- Thirty a year are needed of a support under the front of 14 tool forks in the tool rack of a stone machining centre.
- Datum: front face and top face of the rack beam, a steel tube 100 x 100 x 6 mm and 4,000 mm long, its corners rounded to 12 mm.
- The forks are flat plastic plates, 80 mm wide, each screwed down on the beam's top face by two screws, 25 and 75 mm behind its front.
- Each fork holds a tool 90 mm ahead of the front face. Outermost tools: 1,340 mm left and 1,790 mm right of the beam's middle.
- Tool load: up to 25 kg in each fork.
- Each holder has a flange 63.6 mm across that hangs 6 mm below the top face. Wheels 130 mm across start 62 mm below it.
- Wet, with stone slurry.

Without support, each plastic fork would carry its tool 90 mm out from the beam. A ledge 50 mm deep cuts that overhang to 40 mm.

It can't go much deeper. The holder's flange comes back to 90 - 32 = 58 mm from the beam and dips below the top face, so 8 mm of air remains.

I make it one bar of S355, 3,900 x 50 x 20 mm, cut from plate and welded to the steel beam with the tops flush. It passes under every fork, so no pocket needs its own bracket, and it is painted together with the beam. Beside the tube's rounded corner only the lower 8 mm of the bar's back touches the beam. The upper weld fills the groove above that and mustn't stand proud of the tops, or it would lift the forks.

Held down by its front screw, a fork with a 25 kg tool presses on the front edge with 245 x 115 / 75 = 376 N. Over the fork's 80 mm width that bends the ledge at about 3.5 MPa. The 20 mm thickness ends 42 mm above the wheels.

CAD program (CadQuery, mm):

```python
"""Fork ledge, drawn where it stands in the machine: x = 0 is the beam's middle, y = 3625 its front face
and z = 700 its top face. The ledge stands out from the beam toward -y."""

import cadquery as cq

RACK_BEAM_X = 2000
RACK_BEAM_Y = 3625
RACK_BEAM_TOP = 700
LEDGE = (50, 20)

ledge = (
    cq.Workplane("XY", origin=(0, RACK_BEAM_Y - LEDGE[0] / 2, RACK_BEAM_TOP - LEDGE[1] / 2))
    .box(2 * RACK_BEAM_X - 100, LEDGE[0], LEDGE[1])
)

result = ledge
```
